A robot's joint sensors need a back-up battery, which the customer changes every few years from outside. I want the battery and its small circuit board to come out together with the door, so that the new pack can be plugged in before the old one is drawn.

Everything is measured from the middle of the opening, which is 60 wide and 96 high with 3 mm corners, in a flat steel wall. Four M4 threads surround it on 68 x 84. The battery holder is 54 x 32 and 17 deep; its two ears stand 42 apart on the upright centre line, have 4 mm radius, are 2 mm thick and take M3 x 5 screws. The board is 52 x 36, with M3 holes on 44 x 28, and needs about 7 mm of air behind it. Press-in standoffs with a 4.2 mm shank, 10 mm long over all, are in stock.

The outside sees dust and spatter. Yearly need: 400.

Battery and board have to pass a 60 x 96 opening, so I stack them upright: the board centred 26 mm above the middle, the battery 22 mm below it. The lower ear then ends at −47, 1 mm inside the opening, and the board's top edge at +44.

The door is a flat sheet of 80 x 106 mm, which overlaps the opening by 10 mm at the sides and 5 mm at top and bottom. Four 4.5 mm holes match the wall's threads.

Thickness follows from the battery's screws. An M3 x 5 has 3 mm left under the ear, and 3.04 mm sheet takes all of it without the screw standing out in front. Four 4.2 mm holes take the standoffs, flush with the front, so the board hangs 7 mm behind the sheet.

S355 is cut by laser, drilled and tapped in a jig, tumbled and painted. There are no folds, as the wall behind keeps the door flat.

The model, in build123d:

```python
"""Battery door."""

import functools
import math
from typing import NamedTuple
from build123d import *

class Seat(NamedTuple):
    """A milled face or bore, cut from one side down to a level. Points are the two coordinates across that side."""
    name: str
    side: str
    at: tuple
    size: object  # a diameter, or the circles of an outline
    level: float
    top: float
    kind: str = "plain"  # "fit": bored, with a lead-in; "through": no floor; "fit through"; "free": open to a face mill


class Holes(NamedTuple):
    """A pattern of holes from one side. A tapped one is drawn at the thread's diameter, as deep as the thread."""
    name: str
    side: str
    points: list
    d: float
    mouth: float
    depth: float
    kind: str = "through"  # "tap", "tap through", "ream", "ream through", "blind", or "spot" for a flat-bottomed seat
    pitch: float = 0
    frame: Location = Location()  # of a slanted face


def rounded(*corners):
    """The circles (u, v, radius) in the corners (u, v, radius) of a polygon, counter-clockwise; hollow corners get a negative radius."""
    if sum(a[0] * b[1] - b[0] * a[1] for a, b in zip(corners, corners[1:] + corners[:1])) < 0:
        corners = corners[::-1]
    circles = []
    for before, here, after in zip(corners[-1:] + corners[:-1], corners, corners[1:] + corners[:1]):
        point = Vector(*here[:2])
        a, b = (Vector(*before[:2]) - point).normalized(), (Vector(*after[:2]) - point).normalized()
        centre = point + (a + b).normalized() * (here[2] / math.sin(math.acos(a.dot(b)) / 2))
        circles.append((centre.X, centre.Y, math.copysign(here[2], b.cross(a).Z)))
    return circles


def oblong(u0, u1, v0, v1, r):
    return rounded((u0, v0, r), (u1, v0, r), (u1, v1, r), (u0, v1, r))


def grid(centre, pitches):
    return [(centre[0] + i * pitches[0] / 2, centre[1] + j * pitches[1] / 2) for i in (-1, 1) for j in (-1, 1)]


def allowance(angle, radius, thickness):
    """Length of a bend in the flat."""
    return math.radians(abs(angle)) * (radius + k_factor(radius, thickness) * thickness)


def k_factor(radius, thickness):
    return 0.38 if radius <= thickness else 0.43 if radius <= 3 * thickness else 0.5


def across(axis, level):
    """The sketch plane across an axis, with the two other coordinates in their order."""
    return {"X": Plane.YZ.offset(level), "Y": Plane.XZ.offset(-level), "Z": Plane.XY.offset(level)}[axis]


def way_of(side):
    return Vector([(side[1] == axis) * (1 if side[0] == "+" else -1) for axis in "XYZ"])


def spot(side, point, level):
    """The place at a point of a face, with its z pointing out of that side."""
    plane = across(side[1], level)
    return Location(Plane(plane.from_local_coords(point), x_dir=plane.x_dir, z_dir=way_of(side)))


def mouths(holes):
    return [holes.frame * spot(holes.side, point, holes.mouth) for point in holes.points]


LEAD_IN = 0.5
PITCH = {3: 0.5, 4: 0.7, 5: 0.8, 6: 1, 8: 1.25, 10: 1.5, 12: 1.75, 16: 2}
CLEAR = {3: 3.4, 4: 4.5, 5: 5.5, 6: 6.6, 8: 9, 10: 11, 16: 18}
SHEET = 3.04
DOOR_SCREWS = (68, 84)
BATTERY_AT, BATTERY_EARS, BOARD_AT = (0, -22), 42, (0, 26)  # on the door
BOARD_HOLES = (44, 28)


def tangents(circles, inset=0):
    """For each circle of an outline: its centre, its radius, and the outward directions in which the outline meets and leaves it."""
    ways = []
    for a, b in zip(circles, [*circles[1:], circles[0]]):
        ways.append(math.atan2(b[1] - a[1], b[0] - a[0]) - math.acos((a[2] - b[2]) / math.dist(a[:2], b[:2])))
    return [(Vector(u, v), r - inset, ways[k - 1], ways[k]) for k, (u, v, r) in enumerate(circles)]


def outline(circles, inset=0):
    """The face inside a band that is laid counter-clockwise round the circles (u, v, radius); a negative radius is a hollow corner."""
    spots = []
    for centre, r, enter, leave in tangents(circles, inset):
        sweep = (leave - enter) % math.tau if r > 0 else -((enter - leave) % math.tau)
        spots.append([centre + Vector(math.cos(a), math.sin(a)) * r for a in (enter, enter + sweep / 2, leave)])
    edges = []
    for (a, b, c), following in zip(spots, [*spots[1:], spots[0]]):
        if (c - a).length > 1e-4:
            edges.append(Edge.make_three_point_arc(a, b, c))
        edges.append(Edge.make_line(c, following[0]))
    return Face(Wire(edges))


def slab(axis, shape, a, b, edge=0, inset=0):
    """An outline, or one circle (u, v, radius), extruded along an axis from a to b, with both rims rounded."""
    face = outline(shape, inset) if isinstance(shape, list) else Face(Wire.make_circle(shape[2] - inset, Plane((shape[0], shape[1], 0))))
    with BuildPart() as part:
        extrude(across(axis, min(a, b)) * face, abs(b - a), dir=way_of("+" + axis))
        if edge:
            ends = part.faces().sort_by(getattr(Axis, axis))
            fillet(ends[0].edges() + ends[-1].edges(), edge)
    return part.part


def corners(profile):
    """The points (r, z) of a turned profile; a third number breaks that corner by a chamfer."""
    points = []
    for before, here, after in zip([profile[-1], *profile[:-1]], profile, [*profile[1:], profile[0]]):
        if len(here) == 2:
            points.append(here)
            continue
        for other in (before, after):
            share = here[2] / math.dist(here[:2], other[:2])
            points.append((here[0] + (other[0] - here[0]) * share, here[1] + (other[1] - here[1]) * share))
    return points


def section(profile):
    """The half section of a round piece about z."""
    return Face(Wire.make_polygon([(r, 0, z) for r, z in corners(profile)]))


def pitch_of(holes):
    return holes.pitch or PITCH[holes.d]


def tap_drill(holes):
    return round(holes.d - pitch_of(holes) + 0.01, 1)


@functools.cache
def bit(*profile):
    return Solid.revolve(section(list(profile)), 360, Axis.Z)


def cutters(cuts):
    """The room that each seat and hole takes."""
    solids = []
    for cut in cuts:
        if isinstance(cut, Seat):
            depth, over = abs(cut.top - cut.level), 1
            if isinstance(cut.size, list):
                solids.append(slab(cut.side[1], cut.size, cut.level, cut.top + math.copysign(over, cut.top - cut.level)))
                continue
            r = cut.size / 2
            mouth = [(r, depth - LEAD_IN), (r + LEAD_IN, depth), (0, depth)] if "fit" in cut.kind else [(r, depth), (0, depth)]
            solids.append(bit((0, 0), (r, 0), *mouth).moved(spot(cut.side, cut.at, cut.level)))
            continue
        r, depth = cut.d / 2, cut.depth
        if cut.kind in ("tap", "ream"):
            core, run_out = (tap_drill(cut) / 2, 2 * pitch_of(cut)) if cut.kind == "tap" else (round(r - 0.1, 1), 1)
            shape = bit((0, 0), (r, 0), (r, -depth), (core, -depth), (core, -depth - run_out), (0, -depth - run_out - core * math.tan(math.radians(20))))
        else:
            past, point = 0 if cut.kind == "spot" else 1, 0.6 * r * (cut.kind == "blind")
            shape = bit((0, 0), (r, 0), (r, -depth - past), (0, -depth - past - point))
        solids += [shape.moved(place) for place in mouths(cut)]
    return solids


def blank_sketch(circles, holes=(), windows=()):
    """A flat blank: its outline or one circle, round holes (points, diameter) and windows."""
    with BuildSketch() as sketch:
        if isinstance(circles, list):
            add(outline(circles))
        else:
            Circle(circles[2])
        for points, d in holes:
            with Locations(*points):
                Circle(d / 2, mode=Mode.SUBTRACT)
        for window in windows:
            add(outline(window), mode=Mode.SUBTRACT)
    return sketch.face()


def folded(flat, thickness, bends):
    """A blank folded along its bends, the outermost first."""
    part = Solid.extrude(flat, (0, 0, thickness))
    for bend in bends:
        along = (Vector(bend.end) - Vector(bend.start)).normalized()
        out, half = Vector(-along.Y, along.X), allowance(bend.angle, bend.radius, thickness) / 2
        near, far = (Plane(Vector(bend.start) + out * shift, z_dir=out) for shift in (-half, half))
        stays, flaps = ([s for s in part.split(plane, Keep.ALL) if ((s.center() - plane.origin).dot(out) > 0) == beyond] for plane, beyond in ((near, False), (far, True)))
        axis = Axis(near.origin + (0, 0, thickness + bend.radius if bend.angle > 0 else -bend.radius), along * math.copysign(1, bend.angle))
        cut_faces = [f for s in stays for f in s.faces().filter_by(near) if abs((f.center() - near.origin).dot(out)) < 1e-5]
        arcs = [Solid.revolve(face, abs(bend.angle), axis) for face in cut_faces]
        part = stays[0].fuse(*stays[1:], *arcs, *(flap.moved(Pos(out * -2 * half)).rotate(axis, abs(bend.angle)) for flap in flaps)).solid()
    return part


def window(centre, size, r):
    return oblong(centre[0] - size[0] / 2, centre[0] + size[0] / 2, centre[1] - size[1] / 2, centre[1] + size[1] / 2, r)


class Blank(NamedTuple):
    """A sheet piece: what the laser cuts, what the brake folds, and what is drilled or milled afterwards."""
    thickness: float
    circles: list
    holes: list = []
    windows: list = []
    bends: list = []
    cuts: list = []


def tapped(name, points, d, thickness, pitch=0):
    return Holes(name, "+Z", points, d, thickness, thickness, "tap through", pitch)


BOARD_POINTS, STANDOFF_D = grid(BOARD_AT, BOARD_HOLES), 4.2
BATTERY_POINTS = [(BATTERY_AT[0], BATTERY_AT[1] + way * BATTERY_EARS / 2) for way in (-1, 1)]
DOOR_BLANK = Blank(SHEET, window((0, 0), (80, 106), 5), [(grid((0, 0), DOOR_SCREWS), CLEAR[4])],
                   cuts=[Holes("standoffs", "+Z", BOARD_POINTS, STANDOFF_D, SHEET, SHEET), tapped("battery screws", BATTERY_POINTS, 3, SHEET)])
blank = DOOR_BLANK

with BuildPart() as part:
    add(folded(blank_sketch(blank.circles, blank.holes, blank.windows), blank.thickness, blank.bends))
    if blank.cuts:
        add(cutters(blank.cuts), mode=Mode.SUBTRACT)

result = part.part
```
